- Roof of the battery bay in a small folding drone. It carries the electronics and keeps wires away from the pack.
- Datum: centre line x = 0, y toward the tail, z up from the ground.
- Pack: 37 wide, top at z 22.1, nose at y −32. It slides in by hand from the tail, where the bay's mouth reaches up to z 33.
- Bosses for 1.4 mm screws: (±15, −42) and (±23, 26), tops at z 22.3.
- Ledges in the shell, to bear the deck beside the pack: from x ±19 outward, at y −12.8 and 10, tops at z 19.8.
- Flight board: underside z 28, 1.4 × 5 screws at (±15.5, −18.5) and (±15.5, 32.5).
- Camera board on 18 × 20 tape, centred at y −33.
- Battery socket to be held down: top at z 17.6, y −39.6 to −33.6. Its two ø1.8 supply leads rise side by side at x 14, y −37.
- Camera trunnions to be held down: ø3, x ±6.85 to ±9, y −54, z 14.4. The camera tilts down by 45°, until two lugs behind it, at x ±4.8, meet the deck at z 20.4.
- Tail lamp, ø3, shining aft at y 56.6, z 34.2.
- Tail lens to be backed from below: underside z 35.5, y 62.7 to 67.9. Its prism, 4.4 wide, hangs down to z 32.7 at y 63.6.
- Every gram counts; 100,000 a year; straight-pull mould.

This piece is a ceiling, a guide and a chassis at once, so I mould it in ABS as one 0.9 mm plate with everything standing up or down from it. All features then leave a straight-pull mould.

A 26.6 × 55 mm window under the flight board saves weight. Rails 2.5 mm deep run down both sides, 0.3 mm clear of the pack; they guide it and stiffen the thin plate. At the tail the plate climbs from z 22.3 to 33 in a 28° ramp, so a pack offered too high is led down.

Four posts lift the board to z 28. Their screw holes stop about 1 mm above the plate's underside, so no screw can reach the pack. Ribs below end 0.1 mm above the battery socket and the camera trunnions, which holds both without more screws. A rib on the ramp cradles the tail lamp, and a slot open at the side lets the supply leads up.

The model, in FreeCAD:

```python
"""Deck. Roof of the battery bay, with a ramp that leads the pack in: it carries the boards and the tail lamp, and holds down the pack's socket and the camera's trunnions."""

import math
import FreeCAD as App
import Part
from FreeCAD import Vector

SIDES = (1, -1)  # left, right
PLATE = 0.9
WALL = 1.0
POD_SCREW_L = 5
POD_PILOT = 1.1
POD_CLEAR = 1.7
POD_BOSS = 2.9
TIP_ROOM = 0.6
SPLIT = 26
TAIL_LIP_Z = 33
TAIL_SEAT_Z = 36.6
TAIL_LAMP_AT, PRISM = (0, 56.6, 34.2), (4.4, 2.8)  # the lamp lies on the deck, and a prism of this width and height turns its light up
CAMERA_AT = (0, -54, 14.4)
TRUNNION_D = 3
CAMERA_STOP_Z = 20.4
PACK_W = 37
PACK_Y = -32
PACK_Z = (9.3, 22.1)
PACK_PLAY = 0.25
DECK_Z, DECK_T, DECK_SCREWS = PACK_Z[1] + 0.2, PLATE, [(15, -42), (23, 26)]
DECK_WINDOW, PAD_WINDOW, RAIL_H, RAMP_Y, RAMP_X = (26.6, 55), (13, 8), 2.5, (44, 64.5), 15
CONNECTOR, CONNECTOR_Z, SUPPLY_WAY = (12, 6, 6), 11.6, (14, -37)
BOARD, BOARD_Y, BOARD_Z = (38, 58, 0.8), 7, 28
BOARD_SCREWS = [(s * 15.5, BOARD_Y + t * 25.5) for s in SIDES for t in SIDES]
BOARD_TOP = BOARD_Z + BOARD[2]
WIFI_Y = -33


def tan(degrees):
    return math.tan(math.radians(degrees))


def paired(points):
    return [(s * x, y) for x, y in points for s in SIDES]


def whole(half):
    """A half outline from nose to tail, with its mirror image."""
    return [*half, *((-x, y) for x, y in reversed(half) if x)]


def outline(points, z=0.0):
    """A closed wire of lines through the points."""
    return Part.makePolygon([Vector(x, y, z) for x, y in [*points, points[0]]])


def peg(at, z0, z1, d, draft=0.6):
    """A boss or a core pin that grows from z0 and is d across at its free end z1."""
    high = abs(z1 - z0)
    return Part.makeCone(d / 2 + high * tan(draft), d / 2, high, Vector(*at, z0), Vector(0, 0, math.copysign(1, z1 - z0)))


def pilot(at, mouth, tip, d):
    """A cored hole for a thread-forming screw, with room beyond the screw's tip."""
    return peg(at, mouth, tip + math.copysign(TIP_ROOM, tip - mouth), d - 0.05, 0.5)


def rib(a, b, z0, z1, thick=0.9):
    """A rib from a to b that grows from z0 and is so thick at its free edge z1."""
    length = math.hypot(b[0] - a[0], b[1] - a[1])
    ux, uy = (b[0] - a[0]) / length, (b[1] - a[1]) / length
    sections = []
    for z in (z0, z1):
        grow = abs(z1 - z) * tan(0.6)
        side = thick / 2 + grow
        corners = [(a, -grow, -side), (b, grow, -side), (b, grow, side), (a, -grow, side)]
        sections.append(outline([(p[0] + ux * u - uy * v, p[1] + uy * u + ux * v) for p, u, v in corners], z))
    return Part.makeLoft(sections, True, True)


def mirrored(shape):
    return [shape, shape.mirror(Vector(0, 0, 0), Vector(1, 0, 0))]


def window(x, y, size, radius):
    """A cutter through the deck's plate, with rounded corners, centred on x and y."""
    box = Part.makeBox(size[0], size[1], DECK_T, Vector(x - size[0] / 2, y - size[1] / 2, DECK_Z))
    upright = [e for e in box.Edges if abs(e.Vertexes[0].Z - e.Vertexes[1].Z) > DECK_T / 2]
    return box.makeFillet(radius, upright)


def under_deck(rise=0.0):
    """All that lies under the deck and its ramp, raised by rise."""
    (foot, end), z = RAMP_Y, DECK_Z + rise
    slope = (TAIL_LIP_Z - DECK_Z) / (end - foot)
    lip = TAIL_LIP_Z + rise * (1 + slope / 4)
    points = [(-90, -20), (90, -20), (90, lip), (end, lip), (foot - rise / 4, z), (-90, z), (-90, -20)]
    return Part.Face(Part.makePolygon([Vector(-60, y, h) for y, h in points])).extrude(Vector(120, 0, 0))


_, camera_y, camera_z = CAMERA_AT
_, lamp_y, lamp_z = TAIL_LAMP_AT
(front_x, front_y), (rear_x, rear_y) = DECK_SCREWS
rail = PACK_W / 2 + PACK_PLAY + DECK_T / 2 + 0.05
edge, (way_x, way_y), prism = rail + 0.55, SUPPLY_WAY, PRISM[0] / 2 + 0.5
plan = [(4.3, camera_y + 6.5), (4.3, camera_y - 2.5), (10, camera_y - 2.5), (10, front_y - 5), (front_x + 3, front_y - 3), (front_x + 3, -32), (edge, -29), (edge, rear_y - 4), (rear_x + 2.6, rear_y - 2.6), (rear_x + 2.6, rear_y + 2.6),
        (edge, rear_y + 4), (edge, RAMP_Y[0] - 1), (RAMP_X, RAMP_Y[0] + 4), (RAMP_X, RAMP_Y[1]), (prism, RAMP_Y[1]), (prism, RAMP_Y[1] - 1.6)]

deck = Part.Face(outline(whole(plan), DECK_Z)).extrude(Vector(0, 0, SPLIT))
deck = deck.cut([
    window(0, BOARD_Y, DECK_WINDOW, 3),  # under the flight board
    window(0, WIFI_Y + PAD_WINDOW[1] / 2, PAD_WINDOW, 2),  # under the camera board's tape
    window(way_x + 3.5, way_y, (10, 4.6), 1.5),  # open at the side, for the supply leads
    *[Part.makeCylinder(POD_CLEAR / 2, DECK_T, Vector(x, y, DECK_Z)) for x, y in paired(DECK_SCREWS)],
])
deck = deck.common(under_deck(DECK_T)).removeSplitter()

deck = deck.fuse([
    *[peg(at, DECK_Z, BOARD_Z, POD_BOSS + 0.2) for at in BOARD_SCREWS],
    *mirrored(rib((BOARD[0] / 2 - 0.7, BOARD_Y - 6), (BOARD[0] / 2 - 0.7, BOARD_Y + 4), DECK_Z, BOARD_Z)),  # under the flight board's edges, beside the lamps' plugs
    *[peg(at, DECK_Z, TAIL_SEAT_Z - 1.2, 1.4) for at in paired([(prism + 2.5, RAMP_Y[1] - 1.2)])],  # they back the tail lens
    rib((-2.6, lamp_y + 2.2), (2.6, lamp_y + 2.2), DECK_Z, lamp_z, 1.4),
]).removeSplitter()
deck = deck.cut(Part.makeCylinder(3.06 / 2, 5, Vector(*TAIL_LAMP_AT), Vector(0, 1, 0)))
deck = deck.cut(under_deck()).removeSplitter()

deck = deck.fuse([
    *mirrored(rib((8.1, camera_y - 1.3), (8.1, camera_y + 1.3), DECK_Z, camera_z + TRUNNION_D / 2 + 0.1, 1.2)),
    *mirrored(rib((4.9, camera_y - 1.3), (4.9, camera_y + 6), DECK_Z, CAMERA_STOP_Z, WALL)),  # stops for the camera's lugs
    *mirrored(rib((rail, -28), (rail, RAMP_Y[0] - 1), DECK_Z, DECK_Z - RAIL_H, DECK_T)),  # rails, which guide the pack and stiffen the deck
    rib((-4, PACK_Y - 4), (4, PACK_Y - 4), DECK_Z, CONNECTOR_Z + CONNECTOR[2] + 0.1),
]).removeSplitter()
deck = deck.cut([pilot(at, BOARD_Z + 1, BOARD_TOP - POD_SCREW_L + 0.2, POD_PILOT) for at in BOARD_SCREWS])

result = deck.removeSplitter()
Part.show(result)
```
